- Ends a welded water pipe in a threaded connection, so that a valve or reducer can be taken off.
- Datum: a plane 20 mm from the sealing face of the valve's union, on the pipe's axis.
- Union nut: G1 1/2, threaded from 20 to 2 mm before the datum. It pulls the end against a flat gasket, 47 x 38 mm, that is 3 mm thick free and 2.4 mm squeezed.
- Pipe: 6061 aluminium, 48.3 x 1.6 mm. It starts 20 mm beyond the datum, and that joint is never taken apart.
- The water way must stay 38 mm.
- Pressure: 25 bar.
- 120 a year.

The pipe is 6061, so the nipple is turned from 6061 bar and welds to it without a change of alloy. A straight 38 mm bore keeps the water way full.

The threaded end stops 17.6 mm before the datum, which squeezes the gasket to 2.4 mm. Behind 13.6 mm of thread comes a 44.4 mm relief, so the tool runs out cleanly. At 25 bar the water pushes with about 4.3 kN over the gasket's full face; the relief's 414 mm² carry that at 10 MPa.

A 56 mm collar follows, then a 50 mm neck that reaches the pipe. It keeps the weld 24 mm from the thread. A 44.8 mm spigot, 6 mm long, enters the pipe's 45.1 mm bore, so the joint centres itself before it is tacked.

CAD program (FreeCAD, mm):

```python
"""Pipe nipple."""

import FreeCAD as App
import Part
from FreeCAD import Vector

G_D = 47.8
DN40 = 38  # bore of hose and fittings
Z = Vector(0, 0, 1)
PORT_DEPTH = 20
GASKET_T = 2.4
STUB = PORT_DEPTH - GASKET_T
NIPPLE_L, SPIGOT_D = 20, 44.8
NIPPLE_PROFILE = [(DN40, -STUB), (G_D, -STUB, -1.5), (G_D, -4), (44.4, -4), (44.4, 0), (56, 0), (56, 5), (50, 8), (50, NIPPLE_L, -0.5), (SPIGOT_D, NIPPLE_L), (SPIGOT_D, NIPPLE_L + 6, -0.5), (DN40, NIPPLE_L + 6)]


def outline(points):
    """A closed outline with its corners chamfered."""
    corners = [Vector(p[0], 0, p[1]) for p in points]
    vertices = []
    for i, p in enumerate(points):
        corner = corners[i]
        if len(p) > 2:
            for neighbour in (corners[i - 1], corners[(i + 1) % len(corners)]):
                vertices.append(corner + (neighbour - corner).normalize() * -p[2])
        else:
            vertices.append(corner)
    return Part.Face(Part.makePolygon(vertices + vertices[:1]))


def half_section(profile):
    return outline([(p[0] / 2, *p[1:]) for p in profile])


result = half_section(NIPPLE_PROFILE).revolve(Vector(0, 0, 0), Z, 360)
Part.show(result)
```
